When a centrifuge lid is shut, a 14 mm gap remains between its steel underside and the deck. Fingers could enter it and reach the lock. This part narrows the gap.

Datum: the lid's underside, x from its centreline, y rearwards.

- Guard the whole front and both sides back to y = −150. Leave 6 mm or less above the deck, but at least 2 mm so that the lid never lands on it.
- The lid's plate is 2.5 mm thick and reaches x = ±230 and y = −246. Fixings may come from above, inside the lid.
- Two rubber guides on the deck, 34 × 48 mm and 10 mm high, are centred at (±188, −197). Keep 5 mm clear of them.
- Users see and touch it with the lid open: no sharp edges or visible screws.
- Wiped with water and 70% ethanol.
- 2,000 a year.

One U-shaped rib guards front and sides without joints. It is 10 mm high, so 4 mm remains above the deck. I mould it in PC-ABS V0.

The rib is 9 mm wide and runs at x = ±220 and y = −237, ending at y = −145. It passes the rubber guides at more than 10 mm.

A solid 9 × 10 mm bar would sink and warp in moulding. It is therefore cored 7.5 mm deep from the face that meets the lid, leaving walls and floor of about 2.5 mm. The core is hidden once the rail is fitted.

Five solid pads interrupt the core, three along the front and one on each side. Each has a blind hole 8 mm deep for a 2.9 mm tapping screw from inside the lid, so nothing shows below. Sides taper 3° for release, and the lower edges are rounded to 3 mm.

The part in CadQuery (millimetres):

```python
"""Lid rail. A rib that keeps fingers out of the lid's gap; it is screwed to the lid's plate from inside the lid."""

import cadquery as cq

RAIL_X, RAIL_FRONT, RAIL_END, RAIL_W, RAIL_H, RAIL_T = 220, -237, -145, 9, 10, 2.5
RAIL_SCREWS = [(x, RAIL_FRONT) for x in (-160, 0, 160)] + [(s * RAIL_X, -165) for s in (-1, 1)]


def outline(inset=0):
    """The rail's U, drawn in by inset all round."""
    grow, end, r = RAIL_W / 2 - inset, RAIL_END - inset, 4 - inset
    outer, inner = RAIL_X + grow, RAIL_X - grow
    bend_x, bend_y = RAIL_X - 12, RAIL_FRONT + 12
    return (
        cq.Workplane("XY")
        .moveTo(-outer, end - r)
        .lineTo(-outer, bend_y)
        .tangentArcPoint((-bend_x, RAIL_FRONT - grow), relative=False)
        .lineTo(bend_x, RAIL_FRONT - grow)
        .tangentArcPoint((outer, bend_y), relative=False)
        .lineTo(outer, end - r)
        .tangentArcPoint((outer - r, end), relative=False)
        .lineTo(inner + r, end)
        .tangentArcPoint((inner, end - r), relative=False)
        .lineTo(inner, bend_y)
        .tangentArcPoint((bend_x, RAIL_FRONT + grow), relative=False)
        .lineTo(-bend_x, RAIL_FRONT + grow)
        .tangentArcPoint((-inner, bend_y), relative=False)
        .lineTo(-inner, end - r)
        .tangentArcPoint((-inner - r, end), relative=False)
        .lineTo(-outer + r, end)
        .tangentArcPoint((-outer, end - r), relative=False)
        .close()
    )


rail = outline().extrude(-RAIL_H, taper=3).faces("<Z").edges().fillet(3)

# cored out
posts = cq.Workplane("XY").pushPoints(RAIL_SCREWS).rect(7, 7).extrude(RAIL_T - RAIL_H, taper=-3)
core = outline(RAIL_T).extrude(RAIL_T - RAIL_H, taper=3).cut(posts)

pilot = cq.Solid.makeCone(1.12, 1.2, 8, pnt=cq.Vector(0, 0, -8))
pilots = cq.Workplane("XY").pushPoints(RAIL_SCREWS).eachpoint(lambda loc: pilot.moved(loc))

result = rail.cut(core).cut(pilots)
```
